This is what the user holds on a push-along collector: it joins two legs and gives a grip across the full width. One a machine, 6,000 a year.

The legs stand parallel, 512 mm apart. Each ends in a spigot of 23.1 mm, 23.3 with its paint, about 70 mm long, above a cone that widens to 26.9 mm. Your part slips over both and seats on the cones. An M6 bolt crosses each joint fore and aft, 12 mm above the seat. Put the grip's centre 500 to 600 mm above the seats so the hands come at about a metre.

A shove on the grip puts 123 N across the plane of the legs, and 218 N down along them. Bare hands, sun and rain; keep it light.

One bent tube gives both legs and the grip without a joint under the hands. It is 6063-T6, 26.9 × 1.6 mm: the 23.7 mm bore slips over the painted spigots, and the outside is flush with the legs below.

The grip is 554 mm above the seats. Where the spigots end, 484 mm below the grip, each leg carries 123 × 484 / 2 = 30 Nm, or 39 MPa on 759 mm³. The thin wall is therefore enough.

Both bends have a radius of 127 mm, 4.7 diameters, so one bending tool makes them. The outer fibre still stretches by 13.45/127, about 11%. That is a lot for T6, so trial bends come first, and the tube may have to be bent soft and then aged.

The 6.6 mm bolt holes are more than 400 mm from the bends, where the tube stays round. The open ends have a 0.4 mm chamfer. Powder coat finishes it.

The part in CadQuery (millimetres):

```python
"""Upper handle. A U in the xz plane, its legs along z, the grip up; the seats are at z = 401."""

import cadquery as cq

PIPE = 26.9  # outside diameter of DN20 pipe, the same as the legs below
M6_HOLE = 6.6
EDGE_BREAK = 0.4  # on cut ends that a hand can reach
BRACKET_Z = 256
JOINT_AT = 401
BOLT_AT = 413
GRIP_AT = 955
BEND_R = 127
THIN_WALL = 1.6

path = (
    cq.Workplane("XZ")
    .moveTo(-BRACKET_Z, JOINT_AT)
    .lineTo(-BRACKET_Z, GRIP_AT - BEND_R)
    .tangentArcPoint((-BRACKET_Z + BEND_R, GRIP_AT), relative=False)
    .lineTo(BRACKET_Z - BEND_R, GRIP_AT)
    .tangentArcPoint((BRACKET_Z, GRIP_AT - BEND_R), relative=False)
    .lineTo(BRACKET_Z, JOINT_AT)
)

handle = (
    cq.Workplane("XY", origin=(-BRACKET_Z, 0, JOINT_AT))
    .circle(PIPE / 2)
    .circle(PIPE / 2 - THIN_WALL)
    .sweep(path)
)
# the longer edges of the end faces are the outer ones
handle = handle.faces("<Z").edges(cq.selectors.LengthNthSelector(-1)).chamfer(EDGE_BREAK)

bolt_holes = (
    cq.Workplane("XZ")
    .pushPoints([(-BRACKET_Z, BOLT_AT), (BRACKET_Z, BOLT_AT)])
    .circle(M6_HOLE / 2)
    .extrude(PIPE, both=True)
)

result = handle.cut(bolt_holes)
```
